Half of a standing hollow axle, inside a driven wheel. Distances run from its flange face into the wheel.
- Fixed ring gear at 0: 95 mm flange, 65.99 mm sleeve reaching 23 mm in, with an O-ring 66 × 1.5 mm to seat. Six M5 screws on an 86 mm circle and a 5 mm dowel at 150° come through it.
- Lip seal for an 80 mm shaft, 9 to 17 mm.
- Wheel bearing, 75 mm bore, 17 to 27 mm. It slides on and pushes outward with 2.9 kN; radial load 7 kN.
- Carrier bearing 26 × 5 mm, 29 to 34 mm. A 48 mm disc turns before it, and a 14.8 mm sun passes through.
- The other axle half meets it at 35 mm: three M6 screws at 26.5 mm radius (60°, 180°, 300°) and three 9.99 mm pin ends at 21 mm radius (0°, 120°, 240°), 1.1 kN each.
- 400 a year.

Gears run inside this half and a wheel runs outside it, so it is a thin cup: turned 42CrMo4, with a 66 mm bore and a 6 mm end wall.

The outside steps down from the 95 mm flange to 80 mm for the seal and 74.98 mm for the bearing. The step between the last two takes the side thrust, and the small clearance lets the standing inner ring slide on. Only 4.5 mm of wall is left under the bearing, but the tube is wide: 7 kN, 14 mm from the 8 mm flange, bends it with about 4 MPa. The seal's land is induction-hardened and ground.

The end wall holds the carrier's bearing in a 26 mm seat against a lip of 24 mm bore. It also has three reamed 10 mm holes and three M6 threads. A pin's 1.1 kN on 10 × 6 mm is 18 MPa. The mouth of the main bore is recessed 1.15 mm for the O-ring.

The model, in FreeCAD:

```python
"""Inner axle. z runs along the axle into the wheel, with 0 at the wheel's middle; the flange face is at z = -41."""

import FreeCAD as App
import Part
from FreeCAD import Vector
from math import cos, dist, radians, sin

M5_D = 5
M6_D = 6
JOURNAL_SLIP = 0.02
LEAD_IN = 0.5
MOUTH = 0.3  # chamfer of tapped and reamed holes
O_DEPTH = 1.15
O_WIDTH = 2.2


def polar(radius, angle):
    return radius * cos(radians(angle)), radius * sin(radians(angle))


def circle_of(radius, count, start=0):
    return [polar(radius, start + 360 * k / count) for k in range(count)]


AXLE_SCREW_R = 43
AXLE_SCREWS = 6
AXLE_DOWEL_D = 5
AXLE_SCREW_XY, AXLE_DOWEL_XY = circle_of(AXLE_SCREW_R, AXLE_SCREWS), polar(AXLE_SCREW_R, 150)
MODULE_2 = 1
SUN_2_TEETH = 12
PLANET_2_TEETH = 30
PLANETS = 3
STAGE_2 = (-5, 19)
WHEEL_BEARING_BORE = 75
WHEEL_BEARING_WIDTH = 10
CARRIER_BEARING_OUTSIDE = 26
CARRIER_BEARING_WIDTH = 5
WASHER_2_WIDTH = 1
LIP_SEAL_BORE = 80  # DIN 3760 AS, with a dust lip
HUB_LAND = (-14, 20)
FLANGE_D = 95
AXLE_FACE = -41
INNER_FLANGE_END = -33
ANNULUS_1_D = 66
WALL = (-12, STAGE_2[0] - WASHER_2_WIDTH)  # the inner axle's end wall
BEARING_OUT = (HUB_LAND[0] - WHEEL_BEARING_WIDTH, HUB_LAND[1] + WHEEL_BEARING_WIDTH)
POST_R = 26.5
POST_XY = circle_of(POST_R, PLANETS, 180 / PLANETS)
PIN_2_XY = circle_of(MODULE_2 * (SUN_2_TEETH + PLANET_2_TEETH) / 2, PLANETS)
PIN_2_TANG = 10
# diameter, from z, to z
OUTSIDE = [(FLANGE_D, AXLE_FACE, INNER_FLANGE_END),
           (LIP_SEAL_BORE, INNER_FLANGE_END, BEARING_OUT[0]),
           (WHEEL_BEARING_BORE - JOURNAL_SLIP, BEARING_OUT[0], WALL[1])]
INSIDE = [(ANNULUS_1_D + 2 * O_WIDTH, AXLE_FACE, AXLE_FACE + O_DEPTH),
          (ANNULUS_1_D, AXLE_FACE + O_DEPTH, WALL[0]),
          (CARRIER_BEARING_OUTSIDE, WALL[0], WALL[0] + CARRIER_BEARING_WIDTH),
          (24, WALL[0] + CARRIER_BEARING_WIDTH, WALL[1])]


def contour(outside, inside, edge):
    """The half section of a turned shape as (radius, z) corners, up the outside and down the bore, with its edges chamfered."""
    sharp = [(d / 2, z) for d, *ends in outside for z in ends] + [(d / 2, z) for d, *ends in inside for z in ends][::-1]
    corners = []
    for before, here, after in zip(sharp[-1:] + sharp, sharp, sharp[1:] + sharp[:1]):
        convex = (here[0] - before[0]) * (after[1] - here[1]) > (here[1] - before[1]) * (after[0] - here[0])
        size = min(edge, 0.3 * dist(before, here), 0.3 * dist(here, after))
        if convex and size > 0.1:
            corners += [tuple(h + (o - h) * size / dist(here, other) for h, o in zip(here, other)) for other in (before, after)]
        else:
            corners.append(here)
    return corners


def half_section(outside, inside, edge):
    points = [Vector(r, 0, z) for r, z in contour(outside, inside, edge)]
    return Part.Face(Part.makePolygon(points + points[:1]))


def drill(d, place, bottom, top):
    """A cylinder that reaches 1 mm past both ends of a through hole."""
    x, y = place
    return Part.makeCylinder(d / 2, top - bottom + 2, Vector(x, y, bottom - 1))


def eased(d, place, bottom, top):
    """A reamed or tapped hole with a chamfered mouth."""
    x, y = place
    mouth_r = d / 2 + MOUTH
    mouth = Part.makeCone(mouth_r, 0, mouth_r, Vector(x, y, top), Vector(0, 0, -1))
    return drill(d, place, bottom, top).fuse(mouth)


axle = half_section(OUTSIDE, INSIDE, LEAD_IN).revolve(Vector(0, 0, 0), Vector(0, 0, 1), 360)

# Through holes for the six flange screws and for the dowel
holes = [drill(M5_D, place, AXLE_FACE, INNER_FLANGE_END) for place in AXLE_SCREW_XY]
holes.append(drill(AXLE_DOWEL_D, AXLE_DOWEL_XY, AXLE_FACE, INNER_FLANGE_END))

holes += [eased(PIN_2_TANG, place, *WALL) for place in PIN_2_XY]
holes += [eased(M6_D, place, *WALL) for place in POST_XY]

result = axle.cut(holes)
Part.show(result)
```
